- Holds a fine filter cloth in one of the two long walls of a pool robot's dirt basket.
- Window: 180 x 138 mm at the wall's inner face, corner radius 4 mm, widening outward by 2° a side. The wall is 2.2 mm thick.
- Water flows from inside to outside. A clogged cloth sees up to 6 kPa.
- Cloth: woven polyester, 0.3 mm thick, supplied flat and cut to size. Its edge must not fray or leak.
- Dirt must slide off when the basket is emptied and hosed down.
- It should go in from inside the basket by hand and come out again for replacement.
- Chlorinated water.
- 60,000 a year.

Since the water pushes outward, the frame goes in from inside and its flange laps 4 mm onto the wall all round. Pressure seats it, and the snaps only keep it from falling inward.

Polypropylene is moulded directly over the cloth, which seals and binds its edge in one step. The cloth lies flush with the frame's inner face, so dirt meets no bars; these stand behind it on the outflow side.

A rim 0.15 mm smaller than the window all round enters it. Four barbs, 10 mm long, catch behind the wall, midway between the outer short bars and the corners. A slot beside each lets the rim flex and lets the mould's core reach the barb. These slots, 24 mm long, cut through the flange onto the gap round the rim, which is about 0.25 mm wide there. A little water gets past the cloth that way, with dirt finer than the gap; the four openings together come to about a thousandth of the cloth's area.

One long bar and three short ones, 3.6 mm wide and 10 mm deep behind the cloth, divide it. They carry the pressure and hold the frame's sides apart. Bars no deeper than the flange, 1.7 mm behind the cloth, could not carry 6 kPa in plain bending. The panel would bow until the cloth pulled tight and shared the load.

That pull would also draw the frame's sides inward, where neither rim nor barbs hold them. Sagging 24 mm over its 127 mm span, the cloth would pull with 0.006 x 127² / (8 x 24) = 0.5 N/mm, and bend a long side, 9.5 x 2 mm in section, inward by about 6 mm. Its lap is 4 mm, so the panel could slip out through the window. The slots beside the barbs would come in with the sides, by about 1 mm, and then lie open to the window, 1.4 mm wide, so coarser dirt would get past too. A wider lap alone would not close them.

At 10 mm, a short bar bears 0.006 x 45 = 0.27 N/mm over the window's 138 mm. That bends it with 0.27 x 138² / 8 = 643 N mm, or 11 MPa, and by about 3 mm. The sides come in by about 0.4 mm, a tenth of their lap, and the gap at the slots widens by as much, to about 0.65 mm.

The bars keep their depth out to the rim, so their ends bear close to the wall's edge. If they stopped at the flange's inner edge, 5.5 mm short of it, each end would hang on plastic 1.7 mm thick. There 17 x 5.5 = 94 N mm across 3.6 mm makes 54 MPa, too much for polypropylene. The rim cannot flex at a bar's end, which is why the barbs stand clear of the bars. These stand 6 mm out of the wall, less than the basket's collar does. The panel has to be tested at 6 kPa with its cloth clogged.

The part in FreeCAD (millimetres):

```python
"""Long filter frame."""

import math
import FreeCAD as App
import Part
from FreeCAD import Vector

DRAFT = 0.7
BASKET_WALL = 2.2
WINDOW_Z = (68, 206)
LONG_WINDOW = 180
MESH_T, GRID_T, GRID_LAP = 0.3, 2, 4
BAR_DEPTH = 10  # behind the cloth; the bars carry the pressure and hold the sides apart


def lean(height, draft=DRAFT):
    return abs(height) * math.tan(math.radians(draft))


def frame(x0, x1, y0, y1, z, r=0):
    if r <= 0:
        return Part.makePolygon([Vector(x0, y0, z), Vector(x1, y0, z), Vector(x1, y1, z), Vector(x0, y1, z), Vector(x0, y0, z)])
    arcs = [Part.makeCircle(r, Vector(x, y, z), Vector(0, 0, 1), start, start + 90)
            for x, y, start in ((x0 + r, y0 + r, 180), (x1 - r, y0 + r, 270), (x1 - r, y1 - r, 0), (x0 + r, y1 - r, 90))]
    sides = [Part.makeLine(a.valueAt(a.LastParameter), b.valueAt(b.FirstParameter)) for a, b in zip(arcs, arcs[1:] + arcs[:1])]
    return Part.Wire([edge for pair in zip(arcs, sides) for edge in pair])


def block(x0, x1, y0, y1, z0, z1, r=0, draft=DRAFT):
    """A block with corner radius r that has its sizes at z0 and narrows toward z1."""
    d = lean(z1 - z0, draft)
    if not d:
        return Part.Face(frame(x0, x1, y0, y1, z0, r)).extrude(Vector(0, 0, z1 - z0))
    return Part.makeLoft([frame(x0, x1, y0, y1, z0, r), frame(x0 + d, x1 - d, y0 + d, y1 - d, z1, r and r - d)], True, True)


def across(outline, x0=-300, x1=300):
    """A solid on an outline of (y, z) corners, drawn along X."""
    points = [Vector(x0, y, z) for y, z in outline]
    return Part.Face(Part.makePolygon(points + points[:1])).extrude(Vector(x1 - x0, 0, 0))


def window_block(width, grow, z0, z1, draft=0):
    x, y = width / 2 + grow, (WINDOW_Z[1] - WINDOW_Z[0]) / 2 + grow
    return block(-x, x, -y, y, z0, z1, max(4 + grow, 1), draft)


def mesh(width):
    return window_block(width, -2.6, -GRID_T, MESH_T - GRID_T)


def barb_places(width):
    """Midway between the outer short bars and the corners, where the rim can flex."""
    return [App.Placement(Vector(0, 0, 0), App.Rotation(Vector(0, 0, 1), turn))
            * App.Placement(Vector(x, (WINDOW_Z[1] - WINDOW_Z[0]) / 2, 0), App.Rotation())
            for x in (-3 * width / 8, 3 * width / 8) for turn in (0, 180)]


def under_barb():
    """A slot that frees the rim to flex, and lets the mould reach the barb."""
    return block(-12, 12, -0.3, 1.4, -GRID_T - 1, BASKET_WALL + 0.1, draft=1)


width = LONG_WINDOW
bars = 3

half, barbs = (WINDOW_Z[1] - WINDOW_Z[0]) / 2, barb_places(width)
bar_edge = MESH_T - GRID_T + BAR_DEPTH

grid = window_block(width, GRID_LAP, -GRID_T, 0).fuse(window_block(width, -0.15, 0, BASKET_WALL + 0.1)).removeSplitter()
grid = grid.cut([window_block(width, -5.5, -GRID_T, 0), window_block(width, -1.7, BASKET_WALL + 0.1, 0, 1.5)])
grid = grid.fuse([block(1 - width / 2, width / 2 - 1, -1.8, 1.8, -GRID_T, bar_edge),  # the bars end in the rim
                  *[block(-1.8, 1.8, 1 - half, half - 1, -GRID_T, bar_edge).translated(Vector((k + 1) * width / (bars + 1) - width / 2, 0, 0))
                    for k in range(bars)]]).removeSplitter()
barb = across([(-1.6, BASKET_WALL), (-0.15, BASKET_WALL), (-0.15, BASKET_WALL + 0.1), (0.45, BASKET_WALL + 0.1),
               (0.45, BASKET_WALL + 0.6), (-0.7, BASKET_WALL + 2.4), (-1.5, BASKET_WALL + 2.4)], -5, 5)
grid = grid.fuse([barb.transformed(place.toMatrix()) for place in barbs]).removeSplitter()
grid = grid.cut([*[under_barb().transformed(place.toMatrix()) for place in barbs], mesh(width)])

result = grid.removeSplitter()
Part.show(result)
```
